One socket a year is needed to hold a small hand-turned crane post upright at the edge of an indoor deck. Heights are from the top of the deck's floor. The floor sheet is 1.5 mm thick, with a 36 mm hole round the socket. Under it lies a box tube 20 mm deep, with a 25 mm hole through both walls.

The post's shoulder rests at 46 mm on the 3 mm flange of a bush. The bush's body is 22.06 mm in diameter and 20 mm long. Below it the post has a 12 mm tail between 7 and 23 mm, which must be clamped so that the crane stays where it is turned. The crane carries 100 N at 272 mm from the post's axis.

The load bends the socket by 100 × 272 = 27 N·m, so it must be rooted in the tube and not in the thin floor. It is turned from 6061 bar. A 24.9 mm spigot passes through both walls of the tube, to be welded at each, and a 28 mm shoulder stands on the upper wall. The floor's 36 mm hole then leaves 4 mm all round for the bead.

The weakest section is at the bottom of the bush's seat, where 28 mm outside and 22 mm inside give a modulus of 1,330 mm³. It sees 20 MPa, which is low even for weld-softened metal.

The body rises to 43 mm, which puts the bush flange at the post's shoulder. The 22 mm bush seat is 21 mm deep, 1 mm more than the bush. Below it the bore narrows to 13 mm and leaves a 7.5 mm wall. An M5 clamping screw has room for its thread there, and at 13 mm height it meets the tail.

CAD program (build123d, mm):

```python
"""Davit socket. The floor's top is z = 0; the shoulder stands on the box tube, and the spigot passes through it."""

import math
from build123d import *

def tan(angle):
    return math.tan(math.radians(angle))


SQUARE = 20  # depth of the box tube under the floor
LEAD_IN = 0.5
COLLAR_SPIGOT = 24.9
SWING_SEAT = 22
FLOOR_T = 1.5
DAVIT_SOCKET_D, DAVIT_SOCKET_H = 28, 43
DAVIT_SEAT_L, DAVIT_BORE, DAVIT_SCREW_Z = 21, 13, 13


def rod(diameter, start, end, at=(0, 0), plane=Plane.XY, mode=Mode.ADD):
    """A cylinder along the plane's normal."""
    with Locations(plane.location * Pos(*at, (start + end) / 2)):
        Cylinder(diameter / 2, abs(end - start), mode=mode)


def bore(diameter, start, end, at=(0, 0), plane=Plane.XY):
    rod(diameter, start, end, at, plane, Mode.SUBTRACT)


ALONG_Y = Plane((0, 0, 0), x_dir=(0, 0, 1), z_dir=(0, 1, 0))  # places on it are (z, x)


def turned(*outline):
    """A solid about Z from its half section, given as (diameter, z)."""
    with BuildPart() as part:
        with BuildSketch(Plane.XZ):
            Polygon(*[(d / 2, z) for d, z in outline], align=None)
        revolve(axis=Axis.Z)
    return part.part


def drill_point(diameter):
    return diameter / 2 / tan(59)


end = -FLOOR_T - SQUARE
with BuildPart() as socket:
    add(turned((0, end), (COLLAR_SPIGOT - 2 * LEAD_IN, end), (COLLAR_SPIGOT, end + LEAD_IN), (COLLAR_SPIGOT, -FLOOR_T), (DAVIT_SOCKET_D, -FLOOR_T),
               (DAVIT_SOCKET_D, DAVIT_SOCKET_H), (0, DAVIT_SOCKET_H)))
    floor = DAVIT_SOCKET_H - DAVIT_SEAT_L
    add(turned((0, floor - drill_point(SWING_SEAT)), (SWING_SEAT, floor), (SWING_SEAT, DAVIT_SOCKET_H), (0, DAVIT_SOCKET_H)), mode=Mode.SUBTRACT)
    bore(DAVIT_BORE, end, DAVIT_SOCKET_H)
    bore(5, 0, DAVIT_SOCKET_D, (DAVIT_SCREW_Z, 0), ALONG_Y)  # M5

result = socket.part
```
